In a servo's gear train this pinion and a titanium wheel turn together on a fixed pin. The wheel takes the drive in and the pinion passes it on. Datum: the pinion's lower end.

- Pin: hardened, 2.00 mm, greased; up to 5,200 rpm.
- Titanium wheel: 1.2 mm thick, bore 3.50 mm, from 0 to 1.2 mm. It must turn with the pinion at 0.04 N·m.
- Driven wheel: 49 teeth, module 0.3, 20 degrees, shift -0.4, axis 9.0 mm away, face from 1.65 to 3.15 mm.
- Thrust faces stand at -0.1 and 3.6 mm; it must turn freely between them.
- 20,000 a year, joined with a hand press.

Module 0.3 on a 9.0 mm centre distance leaves 11 teeth, shifted by +0.4 so that they aren't undercut. They carry 0.04 / 0.00165 = 24 N at stall. 42CrMo4, bought already hardened and tempered to about 30 HRC, suits that load, and no later heat treatment distorts the small bore.

The teeth are hobbed over the full 3.5 mm. On the lowest 1.2 mm they are turned down to 3.54 mm, so what remains of them is a serration that bites into the wheel's 3.50 mm bore. No key is needed.

The running bore is 2.03 mm, with only 0.38 mm of steel under the tooth roots. Pressing the wheel on squeezes that thin wall inwards, so the bore is opened to 2.1 mm under the stub. The pinion then runs on the 2.3 mm beneath its working teeth.

CAD program (CadQuery, mm):

```python
"""First pinion."""

import math
import cadquery as cq

PRESSURE_ANGLE = 20
FIRST_PINION = (0.3, 11, 0.4, 0.02)  # module, teeth, shift, backlash; backlash comes off the thickness of the gear's teeth
TIP_RELIEF = 0.1  # off each blank's diameter, in modules
STUB_PRESS = 0.04  # interference of the stub in the titanium wheel's reamed bore, on the diameter
GEAR_CHAMFER, BORE_CHAMFER = 0.15, 0.1
PIN_D = 2
FIRST_PLAY, BORE_RELIEF_D = 0.03, 2.1  # the first pinion's bore is relieved under its stub, where the wheel closes it by 0.02
FIRST_WHEEL_T, FIRST_PINION_L, FIRST_BORE = 1.2, 3.5, 3.5


def polar(radius, angle):
    return radius * math.cos(angle), radius * math.sin(angle)


def tip_d(gear):
    module, teeth, shift, _ = gear
    return module * (teeth + 2 + 2 * shift - TIP_RELIEF)


def toothed(gear):
    """Involute outline with a tooth on +x, at full addendum for a blank to trim."""
    module, teeth, shift, backlash = gear
    pitch_r, alpha = module * teeth / 2, math.radians(PRESSURE_ANGLE)
    base_r, root_r = pitch_r * math.cos(alpha), pitch_r + module * (shift - 1.25)
    top_r = pitch_r + module * (shift + 1)
    thickness = module * (math.pi / 2 + 2 * shift * math.tan(alpha)) - backlash

    def half_angle(r):
        phi = math.acos(min(base_r / r, 1))
        return thickness / 2 / pitch_r + math.tan(alpha) - alpha - math.tan(phi) + phi

    step = 2 * math.pi / teeth
    radii = [base_r + (top_r - base_r) * (k / 4) ** 1.5 for k in range(5)]
    foot = half_angle(base_r)
    outline = cq.Workplane("XY").moveTo(*polar(root_r, -foot))
    for k in range(teeth):
        middle = k * step
        rising = [polar(r, middle - half_angle(r)) for r in radii]
        falling = [polar(r, middle + half_angle(r)) for r in reversed(radii)]
        outline = (
            outline.lineTo(*rising[0])
            .spline(rising[1:], includeCurrent=True)
            .threePointArc(polar(top_r, middle), falling[0])
            .spline(falling[1:], includeCurrent=True)
            .lineTo(*polar(root_r, middle + foot))
            .threePointArc(polar(root_r, middle + step / 2), polar(root_r, middle + step - foot))
        )
    return outline.close()


def turned(points):
    """Round piece from its half section (radius, z)."""
    return cq.Workplane("XZ").polyline(points).close().revolve(360, (0, 0, 0), (0, 1, 0))


def bore_section(d, start, end, lead_in):
    """A through bore with a lead-in at each end."""
    r = d / 2
    return [(0, start), (r + lead_in, start), (r, start + lead_in), (r, end - lead_in), (r + lead_in, end), (0, end)]


def pinion_outline(gear, length, stub_d, stub_l):
    """Outside of a pinion's blank as (radius, z), from the stub's end up."""
    r, c = tip_d(gear) / 2, GEAR_CHAMFER
    foot = [(stub_d / 2 - c, 0), (stub_d / 2, c), (stub_d / 2, stub_l), (r, stub_l)]
    return [*foot, (r, length - c), (r - c, length)]


FIRST_PINION_BLANK = pinion_outline(FIRST_PINION, FIRST_PINION_L, FIRST_BORE + STUB_PRESS, FIRST_WHEEL_T)


def pinion(gear, blank, bore):
    """Teeth run the whole length; on the stub they are turned down to a serration that is pressed into the wheel."""
    length = blank[-1][1]
    return (
        turned([(0, 0), *blank, (0, length)])
        .intersect(toothed(gear).extrude(length))
        .cut(turned(bore_section(bore, 0, length, BORE_CHAMFER)))
    )


result = pinion(FIRST_PINION, FIRST_PINION_BLANK, PIN_D + FIRST_PLAY).cut(
    cq.Workplane("XY").circle(BORE_RELIEF_D / 2).extrude(FIRST_WHEEL_T)
)
```
